- Fixed frame of a balance's weighing cell, 2,500 a year.
- Datum: the lever's pivot axis, mid-width; y rearward, z up.
- Lever: 5 mm wide, 7 mm high, underside at z = 2, running back along x = 0. It hangs from two flexures at x = ±11, y = 0, clamped above the pivot on 7 mm squares centred at z = 5.5. Stop it 0.5 mm down at y = 88.
- Two aluminium guides hang on flexures, clamped at (±22, 81.5, 17.5 and -26). They must be adjustable until parallel.
- Magnet pot, 31 mm across: 6 mm sleeve at (0, 56, -14), M3 screws at x = ±10.5.
- Two 4 mm pins at x = ±21.5, z = -5.5 point forward, as stops for the load receiver.
- Two 3 mm gauge pins through the post at x = ±5.5, z = -5.5 hold the lever true while its flexures are clamped.
- Base: M4 screws at (±32.5, 26 and 66, -20). Position sensor: M2.5 screws at (±12, 88, -3).
- Overload pulls the pivot with about 10 N.
- Cover: x = ±41, y = -14 to 105, z up to 23.

Pivot, guides and magnet must keep their places to each other, so one piece holds them all. It is aluminium like the guides, so they expand alike, and it isn't magnetic.

Seen from the side, a 6 mm shelf joins a front post to a 10 mm rear column. The post's top reaches 10 mm forward, so that the lever hangs from it and its flexures are in tension. This section is the same over 76 mm of width. I saw it from an extrusion, as a solid block would lose about 70% to chips, then mill the seats, notches and slits.

A 10 mm notch lets the lever through the column. Its floor, 0.5 mm under the lever, is the lower stop.

To set the guides parallel, a 2 mm slit and a 9 mm hole on each side leave the column's upper corner on a 2 mm web. An M3 set screw 20 mm from the web spreads the slit. The flexure sits 8 mm from the web, so a turn moves it 0.5 x 8 / 20 = 0.2 mm.

The screws can only lift the guide, though, and a column just as tall as the load receiver, 43.5 mm, can't be set parallel if it comes out any taller. So the column's top lies 0.1 mm low, at z = 17.4, and the 9 mm holes with it. Half a turn then brings the guides level, and from there they can be set both ways.

The part in build123d (millimetres):

```python
"""Cell frame. The lever's pivot axis, the brief's datum, lies at y = 14, z = 49.5 here."""

from build123d import *

SIDES = (-1, 1)
UP = (0, 0, 1)
DOWN = (0, 0, -1)
FRONT = (0, -1, 0)
BACK = (0, 1, 0)
ON_BASE = (Align.CENTER, Align.CENTER, Align.MIN)
LEAF_PITCH = 11
LEAF_GAP = 4
CLAMP = (LEAF_PITCH - LEAF_GAP) / 2
LOWER_Z, UPPER_Z = 23.5, 66.9  # the top is 0.1 lower than the load receiver's, as the trim screws can only lift the guide
RECEIVER_Y = (6, 13)
COLUMN_Y, CELL_HALF, SHELF_Z = (92, 102), 38, (29.5, 35.5)
GUIDE_X = 22
PIVOT_Y, PIVOT_Z, PIVOT_X, PIVOT_POST = 14, 49.5, 11, (24, 31)
LEVER_RATIO = 7
LEVER_Z, LEVER_H = PIVOT_Z + LEAF_GAP / 2, 2 * CLAMP
LEVER_MID, CROSSBAR_MID = LEVER_Z + CLAMP, PIVOT_Z - LEAF_PITCH / 2
GAUGE_D, GAUGE_X = 3, (-5.5, 5.5)
STOP_PIN_D = 4
STOP_PIN_X = (-21.5, 21.5)
COIL_Y = PIVOT_Y + LEVER_RATIO * (PIVOT_Y - RECEIVER_Y[0])
POT_SCREWS = (-10.5, 10.5)
CORE_D = 6
STOP_GAP = 0.5
NOTCH = (10, LEVER_Z - STOP_GAP)
SENSOR_SCREWS, SENSOR_Z = (-12, 12), 46.5
TRIM_ROOT, TRIM_Z, TRIM_SLIT = 14, 55, 2  # set screws spread two slits to make the guides parallel
TRIM_HINGE_D, TRIM_WEB = 9, 2
TRIM_HINGES = [(s * TRIM_ROOT, UPPER_Z - TRIM_WEB - TRIM_HINGE_D / 2) for s in SIDES]
TRIM_SCREWS = [(s * 34, sum(COLUMN_Y) / 2) for s in SIDES]
CELL_SCREWS = [(s * 32.5, y) for s in SIDES for y in (40, 80)]
TAP_DEPTH = 7.5


def at(origin, way, x_dir=None):
    """A place whose z axis points along way."""
    return Plane(origin, x_dir=x_dir, z_dir=way).location


def rounded(points):
    """A face from corners (x, y) or (x, y, radius)."""
    with BuildSketch() as sketch:
        with BuildLine():
            Polyline([p[:2] for p in points], close=True)
        make_face()
        for x, y, radius in (p for p in points if len(p) > 2):
            fillet(sketch.vertices().sort_by_distance((x, y, 0))[0], radius)
    return sketch.sketch


def turned(profile):
    """A round piece about z from its (radius, z) profile."""
    with BuildPart() as piece:
        with BuildSketch(Plane.XZ):
            add(rounded(profile))
        revolve(axis=Axis.Z)
    return piece.part


def bore(start, way, d, depth):
    """A drilled hole with the drill's point."""
    return at(start, way) * turned([(0, 0), (d / 2, 0), (d / 2, depth), (0, depth + 0.3 * d)])


def cell_section(stock=0):
    """The extruded section in (y, z); stock stands on the seats that are milled. The lever hangs from the post's overhang."""
    (front, back), (low, high), top = PIVOT_POST, SHELF_Z, LEVER_Z + LEVER_H
    return [
        (front, low, 1), (COLUMN_Y[0], low, 1), (COLUMN_Y[0], LOWER_Z - stock), (COLUMN_Y[1], LOWER_Z - stock),
        (COLUMN_Y[1], UPPER_Z + stock), (COLUMN_Y[0], UPPER_Z + stock), (COLUMN_Y[0], high, 3),
        (back, high, 3), (back, top, 3), (PIVOT_Y - stock, top), (PIVOT_Y - stock, LEVER_Z), (front, LEVER_Z, 2),
    ]


def cell_taps():
    """M2.5 holes of the cell frame: (mouth, way in)"""
    return [
        *[((s * GUIDE_X, COLUMN_Y[0] + CLAMP, z), way) for s in SIDES for z, way in ((UPPER_Z, DOWN), (LOWER_Z, UP))],
        *[((s * PIVOT_X, PIVOT_Y, LEVER_MID), BACK) for s in SIDES],
        *[((x, COLUMN_Y[1], SENSOR_Z), FRONT) for x in SENSOR_SCREWS],
    ]


CELL_HOLES = [(4.5, CELL_SCREWS), (3.4, [(x, COIL_Y) for x in POT_SCREWS])]
POST_HOLES = [(GAUGE_D, GAUGE_X), (STOP_PIN_D - 0.02, STOP_PIN_X)]
POST_NOTCH_Z = LEVER_Z - 2

with BuildPart() as frame:
    with BuildSketch(Plane.YZ):
        add(rounded(cell_section()))
    extrude(amount=CELL_HALF, both=True)
    with Locations((0, sum(COLUMN_Y) / 2, NOTCH[1]), (0, PIVOT_POST[0], POST_NOTCH_Z)):
        Box(NOTCH[0], 22, UPPER_Z, align=ON_BASE, mode=Mode.SUBTRACT)
    with Locations([(s * (TRIM_ROOT + CELL_HALF / 2), sum(COLUMN_Y) / 2, TRIM_Z) for s in SIDES]):
        Box(CELL_HALF, 12, TRIM_SLIT, align=ON_BASE, mode=Mode.SUBTRACT)
    with Locations([(x, y, TRIM_Z) for x, y in TRIM_SCREWS]):
        Cylinder(1.5, UPPER_Z, align=ON_BASE, mode=Mode.SUBTRACT)
    add([bore((x, COLUMN_Y[1], z), FRONT, TRIM_HINGE_D, 11) for x, z in TRIM_HINGES], mode=Mode.SUBTRACT)
    add([bore((x, PIVOT_POST[0], CROSSBAR_MID), BACK, d, 8) for d, places in POST_HOLES for x in places], mode=Mode.SUBTRACT)
    for d, places in [*CELL_HOLES, (CORE_D, [(0, COIL_Y)])]:
        with Locations(places):
            Cylinder(d / 2, SHELF_Z[1] + 1, align=ON_BASE, mode=Mode.SUBTRACT)
    add([bore(mouth, way, 2.5, TAP_DEPTH) for mouth, way in cell_taps()], mode=Mode.SUBTRACT)

result = frame.part
```
